- Keeps the loads of neighbouring trolleys on an overhead rail apart; each loaded trolley wears one and meets the next one's.
- Datum: trolley centre at the rail's underside; x along the rail, y toward the inside of its bends, z up. Bends have R350.
- Loads reach x = ±171, and inward to y = 214, when they hang still. Their corners hang 541 below a pivot at z = -37, swing 5 degrees along the rail and lean 9 across. Trolleys must still serve tanks 460 apart.
- Mount: a plate face at y = 34, with M6 threads at x = ±36, z = -37, and an M8 nut between them. Above the nut, a tongue 27 wide juts out to y = 45 at z = -20, with a screw's end under it at y = 36, down to z = -26. Removed by hand.
- A catch, 6 wide, moves behind the load's slide out to y = 50, from z = -85 to -225; it swings 5 degrees along the rail and leans 9 across. Its pivot screw lies along x at y = 28, z = -168, from x = -12.5 to 17.5.
- Sloping struts pass at y = 256, z = -150, and at y = 128, z = -22.
- A trolley without a load wears no bow. Its bare hanger bar, 25 square, hangs from the rail's centre line and must pass outside its neighbour's bow, in bends too.
- Bump: about 140 N.
- Acid splashes; 40 a year.

On a straight, loads that hang still need a pitch above 342 mm. Swung towards each other, each reaches 171 x cos 5 + 541 x sin 5 = 217.5 mm, so they need 435; the tanks allow 460. Square ends at x = ±219 give 438. In a bend, the inner corners of two swung loads touch at 2 x atan(217.5 / 136) = 116 degrees. The ends therefore carry mitres that point at the bend's centre and meet at 120 degrees. That isn't enough for loads pushed inward: leaning 9 degrees, their corners come to y = 214 x cos 9 + 541 x sin 9 = 296, and touch at 2 x atan(171 / 54) = 145 degrees. Mitres for that would reach y = 350 - 219 / tan 72.5 = 281, into the struts. The line's instructions must therefore allow only one raised load at a time in a bend and within 460 mm of it.

The level part lies from z = -150 to -170 and reaches y = 240, under the struts. An upright tab, bent up at its middle, goes on the trolley. A 62 mm window in it clears the catch's lever and its pivot screw: when the load leans 9 degrees inward and swings 5, the screw's end reaches x = 17.5 x cos 5 + 131 x sin 5 = 29 mm, and the window's side is at 31. A 44 mm window would clear the lever, but the screw would strike its side at 22. A notch sits on the nut and locates the bow while two wing screws go in.

PP of 20 mm springs, and resists the splashes. At the far end of a square face, 140 N bends the 25 mm wide strip with 140 x 131 / 2,083 = 9 MPa, against about 30. It also twists the tab, whose two 19 mm legs beside the window stand 81 apart and take 140 x 180 / 81 = 311 N each. Were their lower ends free, that would bend them with 311 x 90 / 1,267 = 22 MPa, and the push itself with 70 x 90 / 1,203 = 5 more, 27 in all; the strip holds those ends, so they bear less.

The blank is routed, bent hot over a form, then drilled, so that the holes don't depend on the bend.

CAD program (build123d, mm):

```python
"""Buffer bow."""

from math import cos, radians, sin, tan
from build123d import *

PLATE_R = 2
CLEAR = {5: 5.5, 6: 6.6, 8: 9, 10: 11}  # clearance holes by thread
BEND_R = 350
TROLLEY_T = 5
SIDE_Y = 29
SIDE_W = 100
PIVOT_Z = -37
BOW_X, BOW_ANGLE, BOW_MITRE = 219, 60, 35  # half the pitch on a straight and in a bend; length of the mitre
BOW_Z, BOW_Y, BOW_HEEL_X, BOW_FACE_Y = -150, 80, 190, 130  # it passes under the struts and behind a bare hanger bar
BOW_T, BOW_W, BOW_R, BOW_BEND_R = 20, 25, 5, 20
BOW_WINDOW_W, BOW_WINDOW_Z = 62, -70  # room for the end catch and its pivot screw, leaning and swung
BOW_TOP, BOW_NOTCH = -22, 15.6  # the notch locates it on the corners of the pivot nut
BOW_TAB_Y = SIDE_Y + TROLLEY_T + BOW_T
BOW_BEND_Y, BOW_BEND_Z = BOW_TAB_Y + BOW_BEND_R, BOW_Z + BOW_BEND_R
BOW_HOLES = [(side * 36, PIVOT_Z) for side in (-1, 1)]


def bow_outline():
    """The level part of a bow, from the end of its bend; each mitre points at the centre of a rail bend."""
    mitre = radians(BOW_ANGLE)
    corner = (BOW_X, BEND_R - BOW_X / tan(mitre))
    tip = (BOW_X - BOW_MITRE * sin(mitre), corner[1] + BOW_MITRE * cos(mitre))
    leg = [(BOW_WINDOW_W / 2, BOW_Y), (BOW_WINDOW_W / 2, BOW_BEND_Y), (SIDE_W / 2, BOW_BEND_Y), (SIDE_W / 2, BOW_Y)]
    half = [*leg, (BOW_HEEL_X, BOW_Y), (BOW_X, BOW_FACE_Y), corner, tip, (tip[0], BOW_FACE_Y), (BOW_HEEL_X - BOW_W, BOW_Y + BOW_W)]
    with BuildSketch() as outline:
        Polygon(*half, *[(-x, y) for x, y in reversed(half)], align=None)
        fillet(outline.vertices().filter_by_position(Axis.Y, BOW_Y, BOW_FACE_Y), BOW_R)
        fillet(outline.vertices().sort_by(Axis.Y)[-4:], PLATE_R)
    return outline.sketch


def bow_tab_outline():
    """The upright part of a bow, from the end of its bend."""
    with BuildSketch() as outline:
        with Locations((0, BOW_BEND_Z)):
            Rectangle(SIDE_W, BOW_TOP - BOW_BEND_Z, align=(Align.CENTER, Align.MIN))
            RectangleRounded(BOW_WINDOW_W, 2 * (BOW_WINDOW_Z - BOW_BEND_Z), BOW_R, mode=Mode.SUBTRACT)
        with Locations((0, BOW_TOP)):
            SlotCenterToCenter(2 * (BOW_TOP - PIVOT_Z), BOW_NOTCH, rotation=90, mode=Mode.SUBTRACT)
        fillet(outline.vertices().group_by(Axis.Y)[-1], BOW_R)
    return outline.sketch


X = Vector(1, 0, 0)

with BuildPart() as bow:
    with BuildSketch(Plane.XY.offset(BOW_BEND_Z)), Locations((0, BOW_TAB_Y - BOW_T / 2)):
        Rectangle(SIDE_W, BOW_T)
        Rectangle(BOW_WINDOW_W, BOW_T, mode=Mode.SUBTRACT)
    revolve(axis=Axis((0, BOW_BEND_Y, BOW_BEND_Z), X), revolution_arc=90)
    extrude(Plane.XY.offset(BOW_Z) * bow_outline(), amount=-BOW_T)
    extrude(Plane.XZ.offset(-BOW_TAB_Y) * bow_tab_outline(), amount=BOW_T)
    with Locations(Plane.XZ), Locations(BOW_HOLES):
        Hole(CLEAR[6] / 2)

result = bow.part
```
